- This is the rear half of a toy robot's left arm, which a child swings through about 300 degrees and which then stays put.
- Datum: the shoulder axis at the arm's inner face, arm hanging; x outward, y back, z up.
- Body wall from x −0.3 to −3.3, with an 11.2 mm hole. Inside it a sponge washer, 10.5 × 15.5 × 2 mm, must be held squeezed to 1.35 mm.
- The front half meets this one at y 0 down to z −15.5; below that the joint runs forward 0.77 mm per mm. Its 2.15 mm sockets are at x, z 12.3, 2.6; 14.2, −28; 14.5, −43, and open at y −0.2, −11.5 and −23.1.
- An oval button, 15 × 9 mm, shows on top at x 12.3. Its 15.6 × 12 mm flange has its underside at z 4.8.
- The whole arm takes 90 N outward at the fingertips, 65 mm from the axis, for ten seconds.
- 200,000 a year.

The shoulder decides this piece. Half of a flanged peg is moulded on: 11 mm in the body's hole, then a flange 15.5 mm across and 3.2 mm thick, set so that the washer keeps 1.35 mm. The peg has a 6 mm core to keep its walls even, a 0.6 mm fillet at the flange and a 2.6 mm wall behind it.

With both halves cemented, the pull gives 90 × 65 / 119 = 49 MPa in bending. That is past the yield of ABS, so the peg may bend and has to be tested.

ABS is tough, takes solvent cement and is injection moulded. The rest of the arm is a hollow shell, with 1.25 mm walls above the hand. Its joint leans forward with the bent forearm, yet both halves still draw straight along y.

Three 2 mm pins on posts find the front half's sockets. The uppermost post is 4 mm thick and passes just under the button's flange, so it also carries the button.

CAD program (CadQuery, mm):

```python
"""Left arm rear."""

import math
import cadquery as cq


class Form:
    def __init__(self, rows, full=2, tilt=0, lean=0, across=False, start=80):
        self.rows, self.full, self.tilt, self.lean, self.across, self.start = rows, full, tilt, lean, across, start


ARM_WALL = 1.25
DRAFT = 0.75
PLAY = 0.15
PIN_D, PIN_GRIP = 2.0, 2.8       # moulded pins that locate one half shell on the other
PEG_D, PEG_L, PEG_FLANGE_D, PEG_FLANGE_T, PEG_COLLAR_D, PEG_CORE_D, PEG_ROOT_R = 11, 3, 15.5, 3.2, 12.6, 6, 0.6        # shoulder peg
WASHER_T = 2
WASHER_SQUEEZE = 0.65
ARM_GAP, ELBOW_Z, ELBOW_LEAN = 0.3, -15.5, 0.77
ARM_FACE_T = 2.6        # the wall that carries the peg
PEG_SEAT = -(ARM_GAP + PEG_L + WASHER_T - WASHER_SQUEEZE)
PEG_END = PEG_SEAT - PEG_FLANGE_T
PAULDRON = Form(((-1.5, -4.8, 11.2, 13.5, 12), (7, -4.2, 13, 18.5, 14.5), (14.5, -3.7, 13, 20, 15), (20.5, -3, 10.5, 16.3, 13), (24.5, -2.7, 5.5, 8.5, 7), (25.5, -2.7, 0.8, 1, 1)), 2.4, across=True)
UPPER_ARM = Form(((-26, 14, 7, 7, 4), (-17, 14, 8.8, 12.5, 5.3), (-8, 13.5, 8, 18.5, 3)), 2.6, lean=ELBOW_LEAN, start=100)
FOREARM = Form(((-40, 13.8, 6.5, 6.5, 3.3), (-35, 13.9, 7.7, 9.3, 4.3), (-27, 14.2, 9.5, 13, 5.6), (-21.5, 14.5, 10.3, 15.5, 6.3), (-19.5, 14.5, 9.8, 15.7, 6.1), (-18.5, 14.2, 6.5, 9, 4)), 3.2, lean=ELBOW_LEAN)
CUFF = Form(((-39.2, 13.8, 6.2, 6.5, 3.2), (-38.6, 13.8, 7.8, 8.8, 4.4), (-37.5, 13.8, 8.3, 9.8, 4.9), (-36.5, 13.8, 8.1, 9.9, 4.8), (-35.9, 13.8, 6.5, 7.5, 3.6)), 2.6, lean=ELBOW_LEAN, start=100)
PALM = Form(((-52, 16.5, 4, 4, 1.8), (-48.5, 15.8, 7.4, 8, 3.1), (-43.5, 14.5, 8.4, 10.3, 3.8), (-39.5, 13.8, 7.1, 7.9, 3.9), (-35, 13.8, 5.5, 6, 2.8)), 2.4, lean=ELBOW_LEAN, start=60)
FINGERS = tuple(Form(((tip, x, 0.6, 0.6, 0.5), (tip + 0.7, x, 0.65 * half, 2.9, 1.6), (tip + 2.8, x, half, 6, 2.4), (-49, x, half + 0.2, knuckle, 2.6), (-45, x + pull / 2, half, knuckle + 0.3, 2.5), (-40, x + pull, half - 0.6, 5, 2)),
                     2.3, lean=ELBOW_LEAN) for x, half, tip, knuckle, pull in ((6.9, 2.7, -56, 7, 3.2), (12.6, 2.7, -57.5, 8.3, 0), (16.8, 2.7, -58, 8.5, -1), (20.8, 2.7, -56.5, 7.2, -3.6)))
HAND_ROOM = Form(((-54.2, 16.7, 3.8, 1.6, 0.3), (-52, 16.5, 5, 3, 0.5), (-48.5, 15.3, 6, 5.3, 1.1), (-43.5, 14.5, 6.6, 8, 2), (-39.5, 13.8, 5.6, 6, 2.2), (-35, 13.8, 4.2, 4.2, 1.4)), 2.4, lean=ELBOW_LEAN, start=60)
ELBOW_STUD = Form(((-27.5, 23.6, 0.4, 0.4, 0.4), (-26.8, 23.6, 1.6, 1.7, 1.7), (-25.3, 23.6, 2.2, 2.3, 2.3), (-23.8, 23.6, 1.6, 1.7, 1.7), (-23.1, 23.6, 0.4, 0.4, 0.4)), lean=ELBOW_LEAN)
PAULDRON_LINE = ((1, 0.5, 0.4), (10, 2.8, 0.4), (19, 3, 0.4), (23, 1.6, 0.4))
GRILLE_X, GRILLE_TOP, GRILLE_BOTTOM, GRILLE_RIBS = 14.2, -23, -33, 6
HAND_PLATE = ((11.5, -40.4), (15, -40.2), (18.3, -40.4), (19.5, -43), (19.5, -46), (16, -46.4), (12, -46), (11.3, -43))
INSERT_X = 12.3
INSERT_L = 15
INSERT_W = 9
INSERT_FLANGE_Z = 4.8
ARM_PINS = ((PAULDRON, INSERT_X, 2.6), (FOREARM, 14.2, -28), (PALM, 14.5, -43))


def span_at(marks, spot):
    """The index of the span between rising marks that holds the spot."""
    return min(sum(mark <= spot for mark in marks), len(marks) - 1) - 1


def row_at(form, z):
    """The form's row at z, on curves that pass through the given rows and never overshoot them."""
    rows = form.rows
    z = min(max(z, rows[0][0]), rows[-1][0])
    k = span_at([r[0] for r in rows], z)
    step = rows[k + 1][0] - rows[k][0]
    t, row = (z - rows[k][0]) / step, [z]
    for c in range(1, 5):
        before, here, after = ((rows[j + 1][c] - rows[j][c]) / (rows[j + 1][0] - rows[j][0]) for j in (max(k - 1, 0), k, min(k + 1, len(rows) - 2)))
        p, q = (2 * here * other / (here + other) if here * other > 0 else 0 for other in (before, after))
        row.append((1 + 2 * t) * (1 - t) ** 2 * rows[k][c] + t * (1 - t) ** 2 * step * p + t * t * (3 - 2 * t) * rows[k + 1][c] + t * t * (t - 1) * step * q)
    return row


def front_y(form, x, z):
    """Where the form's front lies at x, z."""
    u, w = (z, x) if form.across else (x, z - form.tilt * x)
    _, mid, half, front, _ = row_at(form, w)
    n = form.full
    return form.lean * (z - ELBOW_Z) - front * max(1 - abs((u - mid) / half) ** n, 0) ** (1 / n)


def loop(points):
    edge = cq.Edge.makeSpline([cq.Vector(p) for p in points], periodic=True, parameters=list(range(len(points) + 1)))
    return cq.Wire.assembleEdges([edge])


def section(form, w, mid, half, front, back, step=10):
    points = []
    for turn in (math.radians(form.start + k) for k in range(0, 360, step)):
        c, s = math.cos(turn), math.sin(turn)
        n = form.full
        r = (abs(c) ** n + abs(s) ** n) ** (-1 / n)
        u, y = mid + half * r * c, form.lean * (w - ELBOW_Z) + r * s * (back if s > 0 else front)
        points.append((w, y, u) if form.across else (u, y, w + form.tilt * u))
    return points


def skinned(sections):
    """A smooth solid through rings of points."""
    rings = [[cq.Vector(p) for p in ring + ring[:1]] for ring in sections]
    skin = cq.Face.makeSplineApprox(rings, tol=0.02, minDeg=3, maxDeg=3)
    ends = [cq.Face.makeFromWires(cq.Wire.assembleEdges([edge])) for edge in skin.Edges() if edge.IsClosed()]
    return cq.Workplane(obj=cq.Solid.makeSolid(cq.Shell.makeShell([skin, *ends])))


def lofted(form, wall=0, ends=(0, 0)):
    """The form as a solid, or the room inside a wall. ends: 1 where its first or last row has a wall too."""
    def row(z):
        near = [(row_at(form, z + wall * math.sin(a)), wall * math.cos(a), form.lean * wall * math.sin(a)) for a in (k * math.pi / 24 for k in range(-12, 13))]
        left, right = max(r[1] - r[2] + w for r, w, _ in near), min(r[1] + r[2] - w for r, w, _ in near)
        return z, (left + right) / 2, (right - left) / 2, min(r[3] - w - dy for r, w, dy in near), min(r[4] - w + dy for r, w, dy in near)

    low, high = form.rows[0][0] + wall * ends[0], form.rows[-1][0] - wall * ends[1]
    fine = [r for k in range(121) if min((r := row(low + (high - low) * (1 - math.cos(k * math.pi / 120)) / 2))[2:]) > 0.3]
    run = [0]
    for a, b in zip(fine, fine[1:]):
        run.append(run[-1] + math.dist(a, b))
    count = min(max(round(run[-1]), 16), 60)
    sections = []
    for k in range(count + 1):
        s = run[-1] * k / count
        i = span_at(run, s)
        t = (s - run[i]) / (run[i + 1] - run[i])
        sections.append(section(form, *(a + (b - a) * t for a, b in zip(fine[i], fine[i + 1]))))
    return skinned(sections)


def forward(shape, by):
    return shape.translate((0, -by, 0))


def oval(x, z, width, height, full=2, count=16):
    turns = [(math.sin(t := 2 * math.pi * k / count), math.cos(t)) for k in range(count)]
    return tuple((x + width / 2 * s / (r := (abs(s) ** full + abs(c) ** full) ** (1 / full)), z + height / 2 * c / r) for s, c in turns)


def traced(outline, count=40):
    """Even steps along the smooth, clockwise outline: each point with the direction out of it."""
    laps = cq.Edge.makeSpline([cq.Vector(p) for p in (*outline * 3, outline[0])])        # the middle lap has no kink
    marks = []
    for k in range(count):
        t = (1 + k / count) / 3
        way = laps.tangentAt(t)
        marks.append((laps.positionAt(t), cq.Vector(-way.y, way.x)))
    return marks


def punch(form, outline, taper, deep=2, high=2.5):
    """A prism along y that meets the form's front in the outline, and widens by taper for each mm forward."""
    marks = [(p, out, front_y(form, p.x, p.y)) for p, out in traced(outline)]

    def ring(lift, y=None):
        return loop([((q := p + out * (taper * lift)).x, skin - lift if y is None else y, q.y) for p, out, skin in marks])

    depths = [skin for *_, skin in marks]
    rings = [ring(-deep, max(depths) + deep + 0.5), ring(-deep), ring(high), ring(high, min(depths) - high - 8)]
    return cq.Workplane(obj=cq.Solid.makeLoft(rings, True))


def pad(form, outline, height, bevel=0.3):
    """A raised field on the form's front."""
    return punch(form, outline, -bevel, deep=0.5, high=height + 0.4).intersect(forward(lofted(form), height))


def bead(form, path, height):
    """A rounded rib on the form's front along a path of (x, z, half width); with a negative height, what a groove takes out."""
    curve = cq.Edge.makeSpline([cq.Vector(p) for p in path])
    length, widest = curve.Length(), max(p[2] for p in path)
    count, sections = min(max(round(length / 1.5), 12), 36), []
    for k in range(count + 1):
        t = (1 - math.cos(math.pi * k / count)) / 2
        at, way = curve.positionAt(t), curve.tangentAt(t)
        side = cq.Vector(-way.y, way.x).normalized()
        size = max(math.sqrt(1 - max(1 - min(t, 1 - t) * length / min(max(at.z, 1.5), length / 2), 0) ** 2), 0.2)
        half, rise = at.z * size, height * (1.3 * size * at.z / widest)
        spots = [(at + side * (half * math.cos(a)), rise * math.sin(a) - 0.3 * height) for a in (math.radians(270 + 22.5 * j) for j in range(16))]
        sections.append([(p.x, front_y(form, p.x, p.y) - lift, p.y) for p, lift in spots])
    return skinned(sections)


def rod(x, z, tip, root, d, draft=DRAFT):
    """A round post along y, d across at its tip and drafted toward its root."""
    length = root - tip
    return cq.Workplane(obj=cq.Solid.makeCone(d / 2, d / 2 + length * math.tan(math.radians(draft)), length, cq.Vector(x, tip, z), cq.Vector(0, 1, 0)))


def pin(x, z, root, tip, d=PIN_D):
    """A pin with a chamfered tip."""
    return cq.Workplane("XZ", origin=(x, root, z)).circle(d / 2).extrude(root - tip).faces("<Y").edges().chamfer(0.3)


def block(x0, x1, z0, z1, draft=DRAFT):
    """A long block along y whose sides draw in both ways from the seam."""
    return (
        cq.Workplane("XZ")
        .center((x0 + x1) / 2, (z0 + z1) / 2)
        .rect(x1 - x0, z1 - z0)
        .extrude(60, taper=draft)
        .mirror("XZ", (0, 0, 0), union=True)
    )


def dowel(x, z, shoulder, tip, outside):
    """A post in a rear shell, with a pin on it."""
    return rod(x, z, shoulder, 50, outside, 0.6).union(pin(x, z, shoulder + 1, tip))


def arm_form(wall):
    """The left arm's skin, or the room inside its wall."""
    first, *others = (HAND_ROOM,) if wall else (PALM, *FINGERS)
    hand = lofted(first)
    for form in others:
        hand = hand.union(lofted(form))
    return (
        lofted(PAULDRON, wall, (0, 1))
        .intersect(block(ARM_FACE_T if wall else 0, 40, -30, 20))
        .union(lofted(UPPER_ARM, wall))
        .union(lofted(FOREARM, wall, (0, 1)))
        .union(hand)
    )


def arm_skin():
    length = GRILLE_TOP - GRILLE_BOTTOM
    grille = pad(FOREARM, oval(GRILLE_X, GRILLE_TOP - length / 2, 7.5, length, 7, 32), 0.9)
    for k in range(GRILLE_RIBS):
        z = GRILLE_TOP - length * (k + 1) / (GRILLE_RIBS + 1)
        grille = grille.cut(forward(bead(FOREARM, ((GRILLE_X - 2.8, z, 0.4), (GRILLE_X + 2.8, z, 0.4)), -0.5), 0.9))

    # the washer behind its flange draws its collar against the body
    profile = (
        cq.Sketch()
        .polygon([(0.8, 0), (0.8, PEG_COLLAR_D / 2), (0.02 - ARM_GAP, PEG_COLLAR_D / 2), (-ARM_GAP, PEG_D / 2), (PEG_SEAT, PEG_D / 2), (PEG_SEAT - 0.05, PEG_FLANGE_D / 2),
                  (PEG_END + 0.06, PEG_FLANGE_D / 2), (PEG_END, 2), (PEG_END, 0), (0.8, 0)])
        .vertices(cq.selectors.NearestToPointSelector((PEG_SEAT, PEG_D / 2, 0)))
        .fillet(PEG_ROOT_R)
    )
    peg = cq.Workplane("XY").placeSketch(profile).revolve(360, (0, 0, 0), (1, 0, 0))

    details = cq.Workplane().add(lofted(CUFF)).add(lofted(ELBOW_STUD)).add(grille).add(pad(PALM, HAND_PLATE, 0.6)).add(peg)
    return arm_form(0).union(details).cut(bead(PAULDRON, PAULDRON_LINE, -0.3))


def arm_room():
    """The arm's hollow, with the core of its peg and the opening for its insert."""
    opening = (
        cq.Workplane("XY", origin=(INSERT_X, 0, INSERT_FLANGE_Z))
        .ellipse(INSERT_L / 2 + PLAY, INSERT_W / 2 + PLAY, rotation_angle=180)
        .extrude(6)
    )
    core = cq.Workplane("YZ", origin=(PEG_END + 1.4, 0, 0)).circle(PEG_CORE_D / 2).extrude(ARM_FACE_T + 1 - (PEG_END + 1.4))
    return arm_form(ARM_WALL).union(opening).union(core)


def seam_y(z):
    return ELBOW_LEAN * min(z - ELBOW_Z, 0)


def beyond_arm_seam():
    return (
        cq.Workplane("YZ", origin=(-60, 0, 0))
        .polyline([(0, 40), (0, ELBOW_Z), (seam_y(-80), -80), (-80, -80), (-80, 40)])
        .close()
        .extrude(120)
    )


def arm_rear_hollow():
    """The room and all beyond the seam, except for the posts. The pins stand on posts; the upper post carries the insert."""
    space = arm_room().union(beyond_arm_seam())
    for _, x, z in ARM_PINS:
        mouth = seam_y(z - 2.2) - 0.2
        space = space.cut(dowel(x, z, mouth + 0.1, mouth - PIN_GRIP, PIN_D + (2 if z > 0 else 0.6)))
    return space


def make_left_arm_rear():
    return arm_skin().cut(arm_rear_hollow())


result = make_left_arm_rear()
```
